- Datum: joint with the motor's frame, plus to the rear; x, y from the axis.
- The part closes the housing, carries the floating rear bearing and centres the encoder and its cover.
- Frame: 60 square, corners relieved 10 × 10 with inner radius 5; bore 55.93; M3 tie screws at (16, 26), (−26, 16), (−16, −26), (26, −16), heads 5.5 × 3 ending before +5.9; 3 mm dowel at (−16, 26), 3 out.
- Bearing 26 × 8 from −7 to +1; springs behind it need 2.0 and push with 120 N. Shaft there: 9.6.
- Live terminals reach −3.1 at radius 21.5, live coil pins −5.0 at radius 25.6; keep 1.5 air. Potting has a 33 mm recess down to −7.8.
- Cover: gasket face +3.5, centring pads on 42.2, M2.5 screws at radius 25.6, 45° and on, 4 deep.
- Encoder carrier: face +5.3, bore 17, 2 thick, M2 screws at radius 17.6 (90°, 210°, 330°). Rotating hub from +8.
- Earth tag, M3, at (−18.9, 0).
- Bearing load 77 N across; 20,000 a year.

Three things must share the shaft's axis: frame register, bearing seat and encoder nose. Register and seat are turned in one chucking on an A380 die casting, which gives the hub, bosses and pockets at no extra cutting.

The hub is 30.6 across, 2.3 mm of wall round the bearing, and fits the potting's recess. The web's inner face lies at −1.0, which leaves 2.1 mm to the terminals. The cover's tapped holes are 4.7 deep and would break through that web, so bosses run on to −3.0, 2.0 short of the coil pins, and keep them blind.

On the encoder side a step of 41.8 centres the cover and a nose of 16.96, 2 high, the carrier. The tie screws' heads are sunk 1.0, so they end at +5.5.

The earth tag gets a milled seat, masked from paint, in a slot 6.35 wide that also keeps it from turning. The dowel's slot is radial and only clocks the bracket.

CAD program (CadQuery, mm):

```python
"""Rear bracket. z runs along the shaft to the rear, from the motor's flange face; the joint with the frame, the brief's datum, lies at z = 88."""

import math
import cadquery as cq

LEAD = 0.3  # lead-in of seats and spigots
STOCK = 0.5  # machining stock on die castings
DRAFT = 1
CORE_DRAFT = 3


def polar(radius, angle):
    return (radius * math.cos(math.radians(angle)), radius * math.sin(math.radians(angle)))


def spots(radius, count, first):
    return [polar(radius, first + 360 * k / count) for k in range(count)]


SIDE = 60
HALF = SIDE / 2
RELIEF, RELIEF_R, EDGE_R = 10, 5, 1.5  # corner reliefs give a key its way to the mounting screws
FRAME_TO = 88
REAR_FACE = 91.5
LENGTH = 124.5
PRY_W, PRY_GAP, PRY_DEEP = 6.5, 0.7, 1.3
TIES = [(16, 26), (-26, 16), (-16, -26), (26, -16)]  # M3 tie screws
TIE_HOLE = 3.4
TIE_SEAT = 90.5
TIE_SEAT_D = 6
DOWEL_AT = (-16, 26)
DOWEL_D = 3
DOWEL_PLAY = 0.03
DOWEL_SLOT = 3.6
REAR_REGISTER_H = 2.5
REGISTER_PLAY = 0.03
REAR_BEARING = (10, 26, 8)
SEAT_PLAY = 0.01
REAR_BEARING_AT = 81
WAVES = 3
WAVE_T = 0.3
WAVE_H = 1.4
WAVE_AT = REAR_BEARING_AT + REAR_BEARING[2]
WAVE_TO = WAVE_AT + WAVE_H + (WAVES - 1) * WAVE_T
REAR_HUB_D, REAR_RING_BORE, REAR_WEB_AT, REAR_SHAFT_HOLE = 30.6, 51.6, 87, 10.5
PILOT_D, PILOT_TOP, NOSE_D, NOSE_PLAY, NOSE_TOP = 41.8, 93.3, 17, 0.04, 95.3  # centre the cover and the encoder
BOSS_D, REAR_BOSSES, REAR_BOSS_FROM = 5.6, spots(23.6, 4, 45), 85  # they keep the cover's tapped holes blind
EARTH_AT = (-18.9, 0)
EARTH_D = 3
EARTH_FACE, EARTH_SEAT_W = 88.3, 6.35  # a milled seat, free of paint, which also keeps the tag from turning
TAG_REACH = 10.5
STATOR_D = 56
STATOR_GRIP = 0.07
ENCODER_R = 17.6
CARRIER_SCREWS = spots(ENCODER_R, 3, 90)
CARRIER_SCREW_D = 2
CARRIER_TAP = 4.8
COVER_SCREW_R = 25.6
COVER_SCREWS = spots(COVER_SCREW_R, 4, 45)
COVER_SCREW_D = 2.5
COVER_TAP = 4.7


def level(z):
    return cq.Workplane("XY", origin=(0, 0, z))


def body_outline():
    inner = HALF - RELIEF + 1
    return (
        cq.Sketch()
        .rect(SIDE, SIDE)
        .rarray(SIDE, SIDE, 2, 2)
        .rect(2 * RELIEF, 2 * RELIEF, mode="s")
        .reset()
        .vertices(cq.selectors.BoxSelector((-inner, -inner, -1), (inner, inner, 1)))
        .fillet(RELIEF_R)
        .reset()
        .vertices("<X or >X or <Y or >Y")
        .fillet(EDGE_R)
        .reset()
    )


def section(points):
    """A half section of (radius, z) points, to revolve about z."""
    return cq.Workplane("XZ").polyline(points).close()


def rear_casting():
    joint, end, floor = FRAME_TO - STOCK, FRAME_TO - REAR_REGISTER_H, WAVE_TO - STOCK
    body = level(joint).placeSketch(body_outline()).extrude(REAR_FACE + STOCK - joint, taper=DRAFT)
    pilot = level(REAR_FACE + STOCK).circle(PILOT_D / 2 + STOCK).extrude(PILOT_TOP - REAR_FACE, taper=CORE_DRAFT)
    nose = level(PILOT_TOP + STOCK).circle(NOSE_D / 2 + STOCK).extrude(NOSE_TOP - PILOT_TOP, taper=CORE_DRAFT)
    register, ring, hub = STATOR_D / 2 + STOCK, REAR_RING_BORE / 2, REAR_HUB_D / 2
    rims = section([(0, joint), (register + 0.1, joint), (register, end), (ring, end), (ring - 0.1, REAR_WEB_AT), (hub + 0.3, REAR_WEB_AT), (hub, REAR_BEARING_AT), (0, REAR_BEARING_AT)]).revolve()
    boss = cq.Solid.makeCone(BOSS_D / 2, BOSS_D / 2 + 0.15, joint - REAR_BOSS_FROM)
    bosses = level(REAR_BOSS_FROM).pushPoints(REAR_BOSSES).eachpoint(lambda loc: boss.moved(loc), True)
    bore, hole = REAR_BEARING[1] / 2 - 0.3, REAR_SHAFT_HOLE / 2 - STOCK
    core = section([(0, REAR_BEARING_AT), (bore, REAR_BEARING_AT), (bore - 0.5, floor), (hole, floor), (hole - 0.25, NOSE_TOP + STOCK), (0, NOSE_TOP + STOCK)]).revolve()
    pry_slots = level(joint).pushPoints([(HALF, 0), (-HALF, 0)]).rect(2 * PRY_DEEP, PRY_W).extrude(PRY_GAP + STOCK)
    return body.union(pilot).union(nose).union(rims).union(bosses).cut(core).cut(pry_slots)


def rear_cuts():
    """The turned lines, each from the rim inward: register, bearing seat, encoder side."""
    r, end, seat = (STATOR_D - STATOR_GRIP - REGISTER_PLAY) / 2, FRAME_TO - REAR_REGISTER_H, (REAR_BEARING[1] + SEAT_PLAY) / 2
    nose = (NOSE_D - NOSE_PLAY) / 2
    register = [(r, FRAME_TO), (r, end + STOCK), (r - STOCK, end)]
    bore = [(seat + STOCK, REAR_BEARING_AT), (seat, REAR_BEARING_AT + STOCK), (seat, WAVE_TO), (REAR_SHAFT_HOLE / 2, WAVE_TO), (REAR_SHAFT_HOLE / 2, NOSE_TOP + 1)]
    pilots = [(PILOT_D / 2, REAR_FACE), (PILOT_D / 2, PILOT_TOP - LEAD), (PILOT_D / 2 - LEAD, PILOT_TOP), (nose, PILOT_TOP), (nose, NOSE_TOP - LEAD), (nose - LEAD, NOSE_TOP)]
    return register, bore, pilots


register, bore, pilots = rear_cuts()
earth_seat = (
    level(REAR_WEB_AT)
    .center(EARTH_AT[0], EARTH_AT[1] + TAG_REACH / 2)
    .slot2D(TAG_REACH + EARTH_SEAT_W, EARTH_SEAT_W, 90)
    .extrude(EARTH_FACE - REAR_WEB_AT)
)
dowel_slot = (
    level(FRAME_TO)
    .center(*DOWEL_AT)
    .slot2D(DOWEL_SLOT, DOWEL_D + DOWEL_PLAY, math.degrees(math.atan2(DOWEL_AT[1], DOWEL_AT[0])))
    .extrude(REAR_FACE - FRAME_TO)
)
bracket = (
    rear_casting()
    .cut(section([(SIDE, FRAME_TO), *register, (SIDE, register[-1][1])]).revolve())
    .cut(section([(0, REAR_BEARING_AT), *bore, (0, bore[-1][1])]).revolve())
    .cut(section([(SIDE, REAR_FACE), *pilots, (0, NOSE_TOP), (0, LENGTH), (SIDE, LENGTH)]).revolve())
    .copyWorkplane(level(REAR_FACE))
    .pushPoints(TIES)
    .cboreHole(TIE_HOLE, TIE_SEAT_D, REAR_FACE - TIE_SEAT, RELIEF)
    .copyWorkplane(level(REAR_FACE))
    .pushPoints(COVER_SCREWS)
    .hole(COVER_SCREW_D, COVER_TAP)
    .copyWorkplane(level(PILOT_TOP))
    .pushPoints(CARRIER_SCREWS)
    .hole(CARRIER_SCREW_D, CARRIER_TAP)
    .cut(earth_seat)
    .copyWorkplane(level(PILOT_TOP))
    .pushPoints([EARTH_AT])
    .hole(EARTH_D, PILOT_TOP - EARTH_FACE)
    .cut(dowel_slot)
)

result = bracket
```
